This panel closes one end of a laboratory pump's case and carries the mains parts. Positions are (x, z): x from the case's front face, negative to the rear, and z up from the bench.

- Case opening: x −3 to −122, z 13 to 299, corner radius 4 mm. It is folded sheet, true to about 0.5 mm.
- The frame's ends lie 5 mm inside the case edge, with M3 threads at x −9 and −116, z 75 and 237. Screw heads must be flush.
- C14 inlet at (−40, 37): body 27 wide × 31 high, M3 ear screws 36 apart horizontally.
- Snap-in switch at (−46, 75): cut-out 13 × 19.2 mm, catches 2 mm behind its bezel.
- M4 protective earth point at (−41, 58.5).
- Plugs are pushed and pulled by hand.
- 150 a year.

The switch's catches settle the thickness: 2 mm. A flat laser-cut blank of 5052 aluminium then does the whole job without a bend, and stands 3 mm inside the case edge.

The blank is 118 × 285 mm. That leaves 0.5 mm all round, which takes up the scatter of the folded opening, and the corners follow at 3.5 mm radius. The inlet's cut-out is 27.5 × 31.5 mm, 0.25 mm clear of the body on each side.

Two millimetres hold only four turns of an M3 thread. The ear holes are therefore 4.2 mm, for clinch nuts, and the earth point is a 4 mm hole for a clinched stud. Both need accurate holes, so these are reamed after cutting.

The four frame holes are countersunk to 5.8 mm. This takes 1.2 mm of the thickness and leaves 0.8 mm under each head.

CAD program (CadQuery, mm):

```python
"""Mains panel. X is x, Y is the height above the bench, and Z points out of the case from the panel's inner face."""

import cadquery as cq

CLEAR = {3: 3.4, 4: 4.5, 5: 5.5}
SINK_D = 5.8  # countersink for ISO 7046 M3
CASE_H, CASE_D, FOOT_H = 292, 125, 10
WALL, BEND_R = 3, 4
PANEL_T = 2
PANEL_GAP = 0.5
LOWER_Z, UPPER_Z = 75, 237  # the two levels of the frame
FRONT_SCREW_X, REAR_SCREW_X = -9, 9 - CASE_D
PANEL_SCREWS = [(x, z) for x in (REAR_SCREW_X, FRONT_SCREW_X) for z in (LOWER_Z, UPPER_Z)]
INLET_AT = (-40, 37)
INLET_CUT = (27.5, 31.5)
INLET_EARS = 36
INLET_SCREWS = [(INLET_AT[0] + s * INLET_EARS / 2, INLET_AT[1]) for s in (-1, 1)]
SWITCH_AT, SWITCH_CUT = (-46, 75), (13, 19.2)
STUD_AT, STUD_D = (-41, 58.5), 4
CLINCH_D = 4.2  # hole for M3 clinch nuts and standoffs

PANEL_AT, PANEL_SIZE = (-CASE_D / 2, FOOT_H + CASE_H / 2), (CASE_D - 2 * (WALL + PANEL_GAP), CASE_H - 2 * (WALL + PANEL_GAP))
PANEL_R, CUT_R = BEND_R - PANEL_GAP, 1


def rounded_plate(at, size, r):
    return cq.Workplane("XY").center(*at).rect(*size).extrude(PANEL_T).edges("|Z").fillet(r)


panel = (
    rounded_plate(PANEL_AT, PANEL_SIZE, PANEL_R)
    .cut(rounded_plate(INLET_AT, INLET_CUT, CUT_R))
    .copyWorkplane(cq.Workplane("XY", origin=(0, 0, PANEL_T)))
    .pushPoints([SWITCH_AT])
    .rect(*SWITCH_CUT)
    .cutThruAll()
    .pushPoints(INLET_SCREWS)
    .hole(CLINCH_D)
    .pushPoints([STUD_AT])
    .hole(STUD_D)
    .pushPoints(PANEL_SCREWS)
    .cskHole(CLEAR[3], SINK_D, 90)
)

result = panel
```
